A wrist cuff opens by a finger lever; buyers also expect a small key. Two go with each product, and each product has two cuffs, all alike: 40,000 keys a year. Measure from the key's axis and from the outer face of the lock.
- Front plate, 1.5 mm: a 3.8 mm round hole with a slot 1.6 mm wide, reaching 4.7 mm from the axis.
- Then a gap of 2.4 mm, and a rear plate of 1.5 mm with a 2.4 mm hole on the same axis.
- In the gap lies the lever's arm, 2 mm thick. Its near edge is 2.9 mm from the axis. Turning the key must push it aside by 0.4 mm, against about 22 N.
- The key must not stick out behind the rear plate.
- Fingers must turn it easily, and it should hang on a key ring.

A flat blank is enough, since the lock only needs something to push sideways. Strip of 1.2 mm passes the 1.6 mm slot.

The tip is 1.6 mm wide and 1.5 mm long. It centres in the rear plate's hole and ends flush with its back. The shoulder above it rests on the plate and sets the depth. Directly above that shoulder the bit, 2 mm high, reaches 4.3 mm from the axis. That passes the slot and goes 1.4 mm beyond the lever's edge, well over the 0.4 mm needed.

The shank is 3.2 mm wide and turns in the 3.8 mm hole. It holds the 13 mm finger disc about 10 mm off the lock, with room for fingertips. A 7 mm hole takes a key ring.

C45, hardened and tempered, keeps the bit's corner from wearing round. The key is blanked, tumbled, nickel-chrome plated and baked.

The model, in FreeCAD:

```python
"""Key. Its tip centres in the rear plate, and its bit turns against the lever's arm.

The origin is the centre of the finger disc, on one face of the strip. The key's axis
runs along x at half the strip's thickness; with the key home, the lock's outer face is at x = 16.6.
"""

import FreeCAD as App
import Part
from FreeCAD import Vector

CHEEK_T = 1.5
PAWL_T = 2
SHEET = 1.2
FINE_R = 0.3
KEY_BOW_D, KEY_EYE_D, KEY_L, KEY_W, KEY_TIP_W, KEY_BIT = 13, 7, 22, 3.2, 1.6, 4.3

shank = Part.makeBox(KEY_L - CHEEK_T, KEY_W, SHEET, Vector(0, -KEY_W / 2, 0))
tip = Part.makeBox(KEY_L, KEY_TIP_W, SHEET, Vector(0, -KEY_TIP_W / 2, 0))
bit = Part.makeBox(PAWL_T, KEY_BIT, SHEET, Vector(KEY_L - CHEEK_T - PAWL_T, 0, 0))

key = Part.makeCylinder(KEY_BOW_D / 2, SHEET).multiFuse([shank, tip, bit]).removeSplitter()
# Rounds every corner of the rim.
corners = [e for e in key.Edges if e.BoundBox.ZLength > SHEET / 2]
key = key.makeFillet(FINE_R, corners)
key = key.cut(Part.makeCylinder(KEY_EYE_D / 2, SHEET))

result = key
Part.show(result)
```
